We need the base plate of a charger rectifier, 20,000 a year. It collects current from two diodes and spreads their heat into an insulating pad beneath.

Datum: centre of the plate's top.
- Diodes: soldered at x ±25.4, y 0, on 5.6 mm contacts, 10 W each.
- Output strap: soldered at x 0, 9.4 mm wide, y -4.6 to 6.8.
- Feet: nylon, 17.5 mm across, at x ±48.4, y 1.5. From each a 7.9 mm spigot reaches 1.3 mm down and needs 0.3 mm of play all round. It must stay off the pad.
- Screws: earthed M5, inside the spigots, 1.2 mm of nylon round them. Their 13.4 mm locknut flanges clamp the feet with 2,500 N. The plate is live and is tested at 500 V AC.
- Solder jig: pin for a 3 mm hole at x -8.2, y -8.7.

The pad is 130 x 40 mm, centred on the screws, and passes 23 K·cm²/W. Weight limit: 50 g.

Heat sets the size. Copper solders directly and conducts best, and 114.3 x 28.6 mm less the holes puts 31 cm² on the pad: 23 / 31 = 0.74 K/W, or 15 K at 20 W. The ends finish level with the feet.

At 1.5 mm thickness heat spreads about 37 mm before the pad takes it, and the ends are 31.8 mm from the diodes. The plate weighs 42 g; 3 mm would double that. The 1.5 mm also leaves the spigots 0.2 mm short of the pad.

The mounting holes are 8.5 mm, which gives the spigots their play and keeps copper under most of the locknut's flange. A 90° countersink from below opens them to 10.2 mm. With all play to one side, it lengthens the shortest way from screw to copper from 1.2 to about 1.65 mm.

The plate is pierced, countersunk and sheared from strip of its own width, so there is no scrap along the edges. Tumbling takes off burrs that would hold it off the pad.

The model, in CadQuery:

```python
"""Plate. Origin: centre of the underside, 1.5 mm below the brief's datum."""

import cadquery as cq

PLATE_L, PLATE_W, PLATE_T = 114.3, 28.6, 1.5
JIG_HOLE_D, JIG_HOLE_AT = 3, (-8.2, -8.7)
PLATE_HOLE_D = 8.5  # takes a spigot, and leaves copper under the locknut's flange
PLATE_SINK_D = 10.2  # countersunk from below, which keeps the live edge away from the screw
BRIDGE_Y = 1.5  # the feet stand so far behind the plate's centre line
FOOT_PITCH = 96.8
FOOT_X = FOOT_PITCH / 2

plate = (
    cq.Workplane("XY")
    .rect(PLATE_L, PLATE_W)
    .moveTo(*JIG_HOLE_AT)
    .circle(JIG_HOLE_D / 2)
    .extrude(PLATE_T)
    .faces("<Z")
    .workplane(origin=(0, BRIDGE_Y, 0))
    .pushPoints([(-FOOT_X, 0), (FOOT_X, 0)])
    .cskHole(PLATE_HOLE_D, PLATE_SINK_D, 90)
)

result = plate
```
